The tension spring that helps to lift a desk riser hooks onto this piece, half-way up a swinging arm. An M8 bolt passes through the arm and the piece, and an 18 mm washer with a lock nut closes the free end. Taking the arm's inner face as datum, the spring's centreline must run 12.75 mm inboard; its coils are 21 mm across and its end loop is 2.7 mm wire with a 15.6 mm inside diameter. The loop pulls square to the bolt with 8 to 160 N, and rocks on the piece each time the riser moves. Make 40,000 a year.

The loop has to stay in one plane, clear of the arm, and still be free to rock. A sleeve with a neck at its free end does this.

The neck is 12 mm in diameter, so the 15.6 mm loop slips over it easily. It is 3.4 mm long, which gives the 2.7 mm wire 0.7 mm of play. The rest of the sleeve is 18 mm in diameter, too big for the loop to pass, and the washer shuts the other side.

The body is 11 mm long from arm to neck. That puts the spring's centreline at 12.75 mm and leaves 2.25 mm between the coils and the arm. The 8.4 mm bore clears the bolt.

It is cold headed from C10C steel, which wastes little metal at 40,000 a year, then tumbled to take off sharp edges and nickel plated. There is a small radius where the neck meets the body.

CAD program (CadQuery, mm):

```python
"""Upper anchor."""

import cadquery as cq

ARM_T = 5
JOG = 7
BUSH_WALL = 1
END_PLAY = 0.25
FOOT_T = 3
FOOT_X = 245
ARM_X = FOOT_X - FOOT_T - END_PLAY - BUSH_WALL
ARM_MID_X = ARM_X - JOG
SPRING_X = 216
ANCHOR_D, NECK_D, NECK_L, ANCHOR_BORE = 18, 12, 3.4, 8.4
ANCHOR_X = SPRING_X - NECK_L / 2
UPPER_ANCHOR_L = ARM_MID_X - ARM_T - ANCHOR_X


def make_anchor(length):
    """A sleeve with a neck for the spring's loop. The neck's free end is at z = 0, the arm's inner face at z = length."""
    anchor = (
        cq.Workplane("XY")
        .circle(NECK_D / 2)
        .extrude(NECK_L)
        .faces(">Z")
        .workplane()
        .circle(ANCHOR_D / 2)
        .extrude(length - NECK_L)
    )
    # root of the neck
    anchor = (
        anchor.edges("%CIRCLE")
        .edges(cq.selectors.RadiusNthSelector(0))
        .edges(">Z")
        .fillet(0.4)
    )
    # both rims of the sleeve
    anchor = (
        anchor.edges("%CIRCLE")
        .edges(cq.selectors.RadiusNthSelector(-1))
        .fillet(0.5)
    )
    return anchor.faces(">Z").workplane(origin=(0, 0, 0)).hole(ANCHOR_BORE)


result = make_anchor(UPPER_ANCHOR_L)
```
